The casters under a tow carriage are shorter than the gap beneath their shelf, so each needs a spacer. Take the caster's centre as origin, with x rearward and y toward the carriage's outer side, in mm.

- The gap between shelf and caster plate is 20. It sets the carriage's height, so it should be true and parallel.
- The caster's plate is 60 square, with M6 screws on a 44 square that run through shelf, spacer and plate.
- Another M6 screw's tip hangs 2 below the shelf at (28, 2). On the opposite caster it is mirrored.
- One caster may carry the whole carriage, 130 N.

Indoor floors; 80 a year, preferably of one shape.

At 130 N on 60 x 60 mm strength plays no part; height and flatness do. I mill the block from 6061 and face it to 20, which laser-cut plate in stacked layers would not hold as truly.

The outline matches the caster's plate, so nearly all of the plate is backed, and four 6.6 mm holes pass the long screws.

The stray screw tip would hold the block off the shelf. A V-shaped notch in the rear side, 24 wide at its mouth, clears the thread by more than 2 mm. I centre it on y = 0 instead of following the screw's 2 mm offset, so the same block fits left and right. The notch runs through the full height and has a 7 mm root radius, so an ordinary cutter makes it with the outline in one setting. Black powder coat finishes its sides. The top and bottom faces are masked and stay bare, since a coat of 0.06 to 0.1 mm on each would add to the 20 and settle under the screws.

CAD program (CadQuery, mm):

```python
"""Caster block."""

import cadquery as cq

CLEAR = {3: 3.4, 4: 4.5, 5: 5.5, 6: 6.6, 8: 9, 10: 10.5}  # clearance holes by thread
CASTER_BLOCK_T = 20
CAR_CASTER = dict(plate=60, pitch=44)
CASTER_BLOCK_HALF, CASTER_BLOCK_NOTCH = CAR_CASTER["plate"] / 2, 12  # the notch in its rear side takes the screw tip that hangs below the shelf

CASTER_BLOCK_OUTLINE = [
    (-CASTER_BLOCK_HALF, -CASTER_BLOCK_HALF),
    (CASTER_BLOCK_HALF, -CASTER_BLOCK_HALF),
    (CASTER_BLOCK_HALF, -CASTER_BLOCK_NOTCH),
    (CASTER_BLOCK_HALF - CASTER_BLOCK_NOTCH, 0),
    (CASTER_BLOCK_HALF, CASTER_BLOCK_NOTCH),
    (CASTER_BLOCK_HALF, CASTER_BLOCK_HALF),
    (-CASTER_BLOCK_HALF, CASTER_BLOCK_HALF),
]

block = cq.Workplane("XY").polyline(CASTER_BLOCK_OUTLINE).close().extrude(CASTER_BLOCK_T)

# outer corners, mouth of the notch, root of the notch
block = block.edges("|Z").edges("<Y or >Y").fillet(4)
block = (
    block.edges("|Z")
    .edges(
        cq.selectors.BoxSelector(
            (CASTER_BLOCK_HALF - 1, -CASTER_BLOCK_NOTCH - 1, 0),
            (CASTER_BLOCK_HALF + 1, CASTER_BLOCK_NOTCH + 1, CASTER_BLOCK_T),
        )
    )
    .fillet(2)
)
block = (
    block.edges("|Z")
    .edges(cq.selectors.NearestToPointSelector((CASTER_BLOCK_HALF - CASTER_BLOCK_NOTCH, 0, CASTER_BLOCK_T / 2)))
    .fillet(7)
)

block = (
    block.faces(">Z")
    .workplane(origin=(0, 0, 0))
    .rarray(CAR_CASTER["pitch"], CAR_CASTER["pitch"], 2, 2)
    .hole(CLEAR[6])
)

result = block
```
